Please design the removable seal that connects a disc filter to the air passage of a pipette pump. It sits in a round cup that opens downward. Taking the cup's mouth as zero, the cup is 8 mm deep and narrows from 10.2 mm at the mouth to 10.0 mm at the roof, where a 1.3 mm air hole leaves on the axis. The filter's flat upper face lies 1.6 mm below the mouth. Its Luer spigot rises 7.5 mm from that face, 4.4 mm across at the root and 3.96 mm at the tip. Below the mouth there is a clear space 25.4 mm across.

The joint must hold 0.3 bar either way. The filter must hang there by itself when the nose is open, yet pull out by hand. Fitting a pipette can push the filter upward with 20 N. Users take the seal out with their fingers, rinse it and steam it for 20 minutes at 121 °C. Yearly need: 30,000.

Silicone takes the steam at 121 °C and is soft enough to seal on both the cup and the spigot without a separate ring. It is compression moulded, with a pin for the bore.

The plug is 10.6 mm across, narrowing to 10.4, so the cup squeezes it by about 0.4 mm up to the chamfer at its top. The 3.7 mm bore is 0.26 mm smaller than the spigot's tip and about 0.7 mm smaller near its root. That grip seals the filter and holds it up when the nose is open; the pull-out force is to be tested. A 4.6 mm lead-in guides the spigot.

At 9.8 mm tall, the seat is 0.2 mm longer than the space between roof and filter, so its ends are pressed too. The 20 N push gives 20 / 59 mm² = 0.34 MPa on the top face.

A 16 mm lip, 1 mm thick, stands 0.8 mm clear of the cup's mouth, so a fingernail can get behind it. If a hard push squeezes the plug that far, the lip lands on the mouth and backs the filter.

CAD program (CadQuery, mm):

```python
"""Filter seat, z upward. The cup's mouth lies at z = -2 and its roof at z = 6."""

import cadquery as cq

SKIRT = -7.6
FILTER_T = 4

z = SKIRT + FILTER_T - 0.2

result = (
    cq.Workplane("XZ")
    .polyline([(2.3, z), (8, z), (8, z + 1), (5.3, z + 1), (5.2, 5.5), (4.7, 6), (1.85, 6), (1.85, z + 0.8)])  # with a lip to pull it by
    .close()
    .revolve(360, (0, 0), (0, 1))
)
```
